- Inner half of a robot thumb's base. It turns with a spindle in the palm and carries the housing of the thumb's drive.
- Two per robot, 100 a year; one shape for left and right.
- Datum: the spindle's axis is z, heights count from the tool flange; x points out along the thumb.
- Spindle: 8 mm, with an M3 cross thread at z 31.5.
- Palm slot: z 26.7 to 35.3. Above it the palm's edge reaches 18.6 mm from the axis at z 41 and 23.4 mm at z 58. The thumb swings 90° round it.
- Drive housing: meets this part on a plane through x 26.5, z 51 that leans 27° from the axis, x growing downward. It has pilot holes at y ±4 and a 3.2 mm hole 16 mm down the plane.
- A 1 mm lead runs from the palm to the drive.
- Worst load: 20 N along x at z 133.

The palm's slot leaves room for an arm 8 mm high, with a 14 mm hub round the spindle. One weak place is just outside the hub, where a recess for the drive's lead leaves 6 mm of height and at least 12 mm of width. The tip load acts 103 mm above it: 20 × 103 / (12 × 6² / 6) = 29 MPa. The hub itself is worse: the bore leaves two walls 3 mm thick and 8 mm high, and the 3.1 mm cross hole runs through both. If they take the whole moment, 102 mm below the load, they see 20 × 102 / (6 × (8³ − 3.1³) / (6 × 8)) = 34 MPa. Printed PA12 breaks at roughly 45 MPa, so the recess holds. In the hub the stress of the press fit comes on top: the bore is 0.05 mm smaller than the spindle, and with a modulus of about 1700 MPa that adds up to 1700 × 0.05 / 8 = 11 MPa. The sum is 45 MPa, which leaves no reserve. The bore must be reamed to 7.98 mm instead of 7.95 mm: the press fit then adds 4 MPa at most, and the hub sees 38 MPa. The set screw carries torque too, so the lighter press is enough. The hub is still the spot to test.

The bore is printed small and reamed to a press fit. A 3.1 mm cross hole lets a set screw reach into the spindle and act as a pin, so the torque doesn't rest on the press fit alone.

Above the slot the body starts 18.5 mm from the axis and slopes back to 24.2 mm at its top, z 55.6, which clears the palm's edge through the whole swing, by about 0.3 mm at the closest, near z 45. Its curved skin runs on into the housing. A 3 mm peg places the housing, and two sunk screws pass through to hold it.

The part in build123d (millimetres):

```python
"""Thumb ball. The ball of the thumb swells out of the palm, and flows on into the sleeve."""

import math
from bisect import bisect
from functools import cache
from itertools import accumulate
from typing import NamedTuple
from build123d import *

X, Y, Z = Vector(1, 0, 0), Vector(0, 1, 0), Vector(0, 0, 1)
PITCH = {2: 0.4, 2.5: 0.45, 3: 0.5, 4: 0.7, 5: 0.8, 6: 1, 8: 1.25, 10: 1.5, 12: 1.75}
CLEAR = {2: 2.4, 2.2: 2.6, 2.5: 2.9, 2.9: 3.4, 3: 3.4, 4: 4.5, 4.2: 4.8, 5: 5.5, 6: 6.6, 8: 9, 10: 11, 12: 13.5}
FINGER_SERVO_L = 50
THUMB_REACH = 49
THUMB_Z = 93
THUMB_LEAN = 15
THUMB_ARM_Z = (27, 35)
THUMB_ROWS = ((26, -2, 17, 6, 2.6), (29.5, 0, 29, 8, 2.6), (33, 2, 36, 9, 2.6), (40, 7, 43, 10.5, 2.6), (48, 15.5, 46.5, 11, 2.6), (57, 24, 49, 10.5, 2.6),
              (66, 29.5, 51, 9.8, 2.6), (76, 34.5, 53.5, 9.2, 2.7), (89, 39, 57, 8.8, 2.8))  # from the swing's axis: z, inside, outside, half width, fullness
THUMB_HEEL = ((18.5, 35), (19, 41), (25, 58))  # x, z: it swings round the palm's edge
THUMB_SEAM, THUMB_SEAM_LEAN, THUMB_SCREW_Y, THUMB_PEG = (26.5, 51), 27, 4, (16, 3, 2)
SPINDLE_D = 8
THUMB_HUB = 14
THUMB_SET_Z = 31.5


class Bore(NamedTuple):
    """A drilled hole. thread: the tapped length; sink: a countersink's diameter; seat: a counterbore's diameter and depth; fine: a fine thread's pitch."""
    at: Vector
    along: Vector
    d: float
    depth: float
    thread: float = 0
    sink: float = 0
    seat: tuple = ()
    blind: bool = False
    reamed: bool = False
    fine: float = 0

    pitch = property(lambda h: h.fine or PITCH[h.d])


def polar(r, angle, z=0):
    return Vector(r * math.cos(math.radians(angle)), r * math.sin(math.radians(angle)), z)


def grid(xs, ys, zs=(0,)):
    return [Vector(x, y, z) for x in xs for y in ys for z in zs]


def point(place, at):
    return (place * Pos(Vector(at))).position


def heading(place, way):
    return point(place, way) - place.position


def frame(origin, z, x=None):
    return Plane(Vector(origin), x_dir=x, z_dir=z).location


def plain(spots, along, d, depth, **more):
    return [Bore(at, along, d, depth, **more) for at in spots]


def moved(place, holes):
    return [h._replace(at=point(place, h.at), along=heading(place, h.along)) for h in holes]


def rod(at, along, d, length):
    return Solid.make_cylinder(d / 2, length, Plane(Vector(at), z_dir=along))


def brick(x0, x1, y0, y1, z0, z1):
    return Solid.make_box(abs(x1 - x0), abs(y1 - y0), abs(z1 - z0), Plane((min(x0, x1), min(y0, y1), min(z0, z1))))


def drill(holes):
    """Cuts the holes from the piece that is being built."""
    cutters = []
    for h in holes:
        core = (h.d - PITCH[h.d] if h.thread and h.blind else h.d) / 2
        mouth = max(h.sink, h.seat[0] if h.seat else h.d) / 2
        line = [(0, -0.6), (mouth, -0.6)]
        if h.sink:
            line += [(mouth, 0), (h.d / 2, mouth - h.d / 2)]
        if h.seat:
            line += [(mouth, h.seat[1]), (h.d / 2, h.seat[1])]
        if h.thread and h.blind:
            line += [(h.d / 2, h.thread), (core, h.thread)]
        line += [(core, h.depth), (0, h.depth + 0.6 * core * h.blind)]
        cutter = Solid.revolve(Face(Wire.make_polygon([(r, 0, z) for r, z in line])), 360, Axis.Z)
        cutters.append(cutter.moved(frame(h.at, h.along)))
    add(cutters, mode=Mode.SUBTRACT)


def shape_of(line):
    """A face through the points (x, y) or (x, y, corner radius)."""
    area = sum(a[0] * b[1] - b[0] * a[1] for a, b in zip(line, [*line[1:], line[0]]))
    face = Face(Wire.make_polygon([p[:2] for p in line[::1 if area > 0 else -1]]))
    for x, y, r in (p for p in line if len(p) == 3 and p[2]):
        face = face.fillet_2d(r, [face.vertices().sort_by_distance((x, y, 0))[0]])
    return face


def prism(line, low, high, plane=Plane.XY, mode=Mode.ADD):
    """Extrudes an outline from low to high along the plane's normal."""
    with BuildSketch(plane.offset(low)) as sketch:
        add(shape_of(line) if isinstance(line, (list, tuple)) else line)
    extrude(sketch.sketch, high - low, dir=plane.z_dir, mode=mode)


def outline_at(x, y0, y1, z0, z1, n, slope):
    """The outline across X at x: y0 to y1 wide, z0 to z1 high. n: 2 an ellipse, 6 nearly square. Both halves lean in from z = 0 by slope."""
    y, half, edges = (y0 + y1) / 2, (y1 - y0) / 2, []
    for high in (z1, z0):
        lean = slope * abs(high)
        turns = [k * math.pi / 400 for k in range(401)]
        rise = [abs(math.sin(t)) ** (2 / n) if 0 < k < 400 else 0 for k, t in enumerate(turns)]
        fine = [Vector(x, y + (half - lean * r) * math.copysign(abs(math.cos(t)) ** (2 / n), math.cos(t)), high * r) for t, r in zip(turns, rise)]
        run = [0, *accumulate((b - a).length for a, b in zip(fine, fine[1:]))]
        spots = [(bisect(run, s := run[-1] * k / 12) - 1, s) for k in range(1, 12)]
        points = [fine[0], *(fine[i] + (fine[i + 1] - fine[i]) * ((s - run[i]) / (run[i + 1] - run[i])) for i, s in spots), fine[-1]]
        ways = [Vector(0, -lean, way * high).normalized() * (run[-1] / 12) for way in (1, -1)]
        edges.append(Edge.make_spline(points, ways, parameters=list(range(13)), scale=False))
    return Wire(edges)


def even(rows, count):
    """Rows at even steps, on curves that pass through the given ones and never overshoot them."""
    steps = [math.hypot(b[0] - a[0], max(abs(v - u) for u, v in zip(a[1:5], b[1:5]))) for a, b in zip(rows, rows[1:])]
    rates = [[(v - u) / h for u, v in zip(a, b)] for a, b, h in zip(rows, rows[1:], steps)]
    slopes = [rates[0], *([2 * p * q / (p + q) if p * q > 0 else 0 for p, q in zip(a, b)] for a, b in zip(rates, rates[1:])), rates[-1]]
    out = []
    for i in range(count):
        s, k = i * sum(steps) / (count - 1), 0
        while k < len(steps) - 1 and s > steps[k]:
            s, k = s - steps[k], k + 1
        t, h = s / steps[k], steps[k]
        out.append([(1 + 2 * t) * (1 - t) ** 2 * a + t * (1 - t) ** 2 * h * p + t * t * (3 - 2 * t) * b + t * t * (t - 1) * h * q
                    for a, b, p, q in zip(rows[k], rows[k + 1], slopes[k], slopes[k + 1])])
    return out


@cache
def body(rows, wall=0.0, draft=0.0, count=44):
    """A smooth solid along X through rows (x, y0, y1, z0, z1, n); with wall, the room inside it."""
    rows, wires = even(rows, count), []
    for k, row in enumerate(rows):
        a, b = rows[max(k - 1, 0)], rows[min(k + 1, count - 1)]
        steep = [min(math.hypot(1, (b[i] - a[i]) / (b[0] - a[0])), 4) for i in range(5)]
        sides = [row[i] + wall * steep[i] * (1 if i % 2 else -1) for i in range(1, 5)]
        wires.append(outline_at(row[0], *sides, row[5], math.tan(math.radians(draft)) * steep[1]))
    return Solid.make_loft(wires)


def belt(a, ra, b, rb):
    """A face round two circles."""
    a, b = Vector(a), Vector(b)
    ahead, spread = math.degrees(math.atan2((b - a).Y, (b - a).X)), math.degrees(math.acos((ra - rb) / (b - a).length))
    p = [b + polar(rb, ahead + t) for t in (-spread, 0, spread)] + [a + polar(ra, ahead + t) for t in (spread, 180, -spread)]
    return Face(Wire([Edge.make_three_point_arc(*p[:3]), Edge.make_line(p[2], p[3]), Edge.make_three_point_arc(*p[3:]), Edge.make_line(p[5], p[0])]))


def link_rows(rows):
    return tuple((x, y0, y1, -half, half, n) for x, y0, y1, half, n in rows)


def across(outline, width, mode=Mode.ADD):
    """Extrudes a side view (x, z) to both sides."""
    prism(outline, -width / 2, width / 2, Plane.XZ, mode)


THUMB_PLACE = Pos(THUMB_REACH, 0, THUMB_Z) * Rot(0, THUMB_LEAN, 0) * frame((0, 0, 0), -Y, Z)
THUMB_SEAM_PLACE = Pos(THUMB_SEAM[0], 0, THUMB_SEAM[1]) * Rot(0, 90 - THUMB_SEAM_LEAN, 0)  # z runs into the sleeve


def thumb_skin():
    return frame((0, 0, 0), Y, Z) * body(link_rows(THUMB_ROWS), count=16)


def thumb_spots(z):
    return grid([0], (-THUMB_SCREW_Y, THUMB_SCREW_Y), [z])


def thumb_screws():
    return moved(THUMB_SEAM_PLACE, plain(thumb_spots(-12), Z, CLEAR[2.2], 12, seat=(4.6, 10)))


def thumb_peg(play=0):
    """Places the sleeve on the ball."""
    along, d, high = THUMB_PEG
    return THUMB_SEAM_PLACE * rod((along, 0, -1), Z, d + play, 1 + high + play)


def thumb_lead_way():
    """From the groove in the ball of the thumb to the servo's tail."""
    start, end = Vector(THUMB_HEEL[0][0] + 3, 0, THUMB_ARM_Z[1] - 1), point(THUMB_PLACE, X * (-FINGER_SERVO_L - 1))
    return Bore(start, (end - start).normalized(), 3, (end - start).length)


def thumb_bore():
    """Printed under size, and reamed to a press fit."""
    return plain([Z * THUMB_ARM_Z[1]], -Z, SPINDLE_D - 0.05, 9, reamed=True)


low, high = THUMB_ARM_Z
with BuildPart() as ball:
    add(thumb_skin())
    split(bisect_by=Plane(THUMB_SEAM_PLACE), keep=Keep.BOTTOM)
    across([(-10, low), (-10, high), *THUMB_HEEL, (THUMB_REACH, THUMB_HEEL[-1][1]), (THUMB_REACH, low)], 30, Mode.INTERSECT)
    prism(belt((0, 0), THUMB_HUB / 2, (10, 0), THUMB_HUB / 2 - 1), low, high)
    add(thumb_peg())
    add([brick(10, THUMB_HEEL[0][0] + 4, -1, 1, high - 2, high + 1), brick(10, 12, -10, 10, high - 2, high)], mode=Mode.SUBTRACT)  # for the servo's lead
    drill([*thumb_screws(), *thumb_bore(), thumb_lead_way(), *plain([Vector(0, -THUMB_HUB / 2, THUMB_SET_Z)], Y, 3.1, THUMB_HUB + 1)])

result = ball.part
```
